Lay out the bare main board of a desk robot, 400 a year. Datum: the inner face of the case's back wall, on the centre line; y forward, x positive to the right as seen from the front.

The board slides in from the front on two ledges, in side grooves 1.4 mm high. The case is 42 mm wide inside, and a cover closes it at y = 32, except for an opening 27.9 mm wide in its middle. The back wall is 2 mm thick, with a pocket 13.2 mm wide and 1.1 mm deep at x = −8.

It carries a GCT USB4105 socket at x = −8, its mouth flush with the wall's outside, and an SK12D07 slide switch at x = 3.5, its front 0.1 mm short of the wall's inner face. Three side-entry sockets face forward: JST PH three-way, PicoBlade three-way and four-way. Their plug heads stand out 2 mm and 1.2 mm, and the leads need the cover's opening for their bends.

A rammed plug pushes forward with 70 N, which has to reach the cover.

An ordinary etched FR4 board, 1 mm thick, slides freely in the 1.4 mm grooves. At 41.4 × 31.8 mm it has 0.3 mm a side and 0.2 mm before the cover, so a rammed plug drives its front edge straight onto the cover, on either side of the opening.

The USB socket's rear leg slots reach 0.1 mm past the board's straight back edge. A tab there, 0.8 mm long and 11 mm wide at its tip, gives them material and enters the wall's pocket.

The shell's legs have 0.6 mm wide slots and its pegs 0.65 mm holes. The switch's two frame legs also go through the board, in 1.5 mm holes, so that a push on the knob isn't left to its three pins.

The connector holes are set back so that all three plug heads end level with the board's front edge, which leaves the cover's opening to the leads. The corners have a 1 mm radius.

CAD program (FreeCAD, mm):

```python
"""Controller board. The origin is the middle of its underside, 15.9 mm in front of the back wall's inner face; y runs back here, against the brief's, so the USB tab is at +y."""

import FreeCAD as App
import Part
from FreeCAD import Vector

SIDE = 46
DEPTH = 42
COVER_DEPTH = 5
WALL = 2
PLAY = 0.3  # a side, wherever something slides into a print
INNER = SIDE - 2 * WALL
BACK = DEPTH - WALL
LIP_LENGTH = 3
LIP_END = COVER_DEPTH + LIP_LENGTH
LAYER = 0.2
PICOBLADE = {"pitch": 1.25, "hole": 0.5}  # Molex 51021, 53048
JST_PH = {"pitch": 2, "hole": 0.75}  # PHR, S3B-PH-K
PCB_T = 1
PCB_R = 1
CONTROL_W, CONTROL_L = INNER - 2 * PLAY, BACK - LIP_END - LAYER
CONTROL_Y = BACK - CONTROL_L / 2
CONTROL_SOCKETS = {"cell": (JST_PH, 3, (-7, -7.65)), "touch": (PICOBLADE, 3, (0.9, -10.25)), "display": (PICOBLADE, 4, (8.1, -10.25))}
USB_L = 7.35
USB_X, USB_OVERHANG, USB_TAB_W = -8, 1.2, 11
USB_LEG_X, USB_LEG_YS, USB_LEG_SLOTS, USB_LEG_SLOT_W = 4.32, (1.075, -3.105), (1.4, 1.7), 0.6
USB_PEG_X = 2.89
USB_PEG_Y = -2.605
USB_PEG_HOLE = 0.65
USB_AT, USB_TAB_L = (USB_X, DEPTH - CONTROL_Y - USB_L / 2), WALL - USB_OVERHANG
SWITCH_T = 4.4
SWITCH_X = 3.5
SWITCH_SETBACK = 0.1
SWITCH_PIN_PITCH = 2
SWITCH_PIN_HOLE = 0.9
SWITCH_LEG_SPAN = 8.2
SWITCH_LEG_HOLE = 1.5
SWITCH_AT = (SWITCH_X, CONTROL_L / 2 - SWITCH_SETBACK - SWITCH_T / 2)


def row(at, pitch, count):
    """Points in a row along x, centred on at."""
    return [Vector(at[0] + (i - (count - 1) / 2) * pitch, at[1], 0) for i in range(count)]


def holes(at, pitch, count, diameter):
    return [Part.makeCylinder(diameter / 2, PCB_T, p) for p in row(at, pitch, count)]


def slot(at, length, width):
    """Slot along y, length over its round ends."""
    r, h = width / 2, length / 2 - width / 2
    a, b = at + Vector(r, -h, 0), at + Vector(r, h, 0)
    c, d = at + Vector(-r, h, 0), at + Vector(-r, -h, 0)
    wire = Part.Wire([
        Part.LineSegment(a, b).toShape(),
        Part.Arc(b, at + Vector(0, h + r, 0), c).toShape(),
        Part.LineSegment(c, d).toShape(),
        Part.Arc(d, at + Vector(0, -h - r, 0), a).toShape(),
    ])
    return Part.Face(wire).extrude(Vector(0, 0, PCB_T))


board = Part.makeBox(CONTROL_W, CONTROL_L, PCB_T, Vector(-CONTROL_W / 2, -CONTROL_L / 2, 0))
board = board.makeFillet(PCB_R, [e for e in board.Edges if e.BoundBox.ZLength > PCB_T / 2])

# Tab under the USB socket
tab_y = CONTROL_L / 2
tab = Part.Face(Part.makePolygon([
    Vector(USB_X - USB_TAB_W / 2 - USB_TAB_L, tab_y, 0),
    Vector(USB_X + USB_TAB_W / 2 + USB_TAB_L, tab_y, 0),
    Vector(USB_X + USB_TAB_W / 2, tab_y + USB_TAB_L, 0),
    Vector(USB_X - USB_TAB_W / 2, tab_y + USB_TAB_L, 0),
    Vector(USB_X - USB_TAB_W / 2 - USB_TAB_L, tab_y, 0),
])).extrude(Vector(0, 0, PCB_T))
board = board.fuse(tab).removeSplitter()

cuts = []
for series, ways, at in CONTROL_SOCKETS.values():
    cuts += holes(at, series["pitch"], ways, series["hole"])
for y, length in zip(USB_LEG_YS, USB_LEG_SLOTS):
    for p in row((USB_AT[0], USB_AT[1] + y), 2 * USB_LEG_X, 2):
        cuts.append(slot(p, length, USB_LEG_SLOT_W))
cuts += holes((USB_AT[0], USB_AT[1] + USB_PEG_Y), 2 * USB_PEG_X, 2, USB_PEG_HOLE)
cuts += holes(SWITCH_AT, SWITCH_PIN_PITCH, 3, SWITCH_PIN_HOLE)
cuts += holes(SWITCH_AT, SWITCH_LEG_SPAN, 2, SWITCH_LEG_HOLE)

result = board.cut(cuts)
Part.show(result)
```
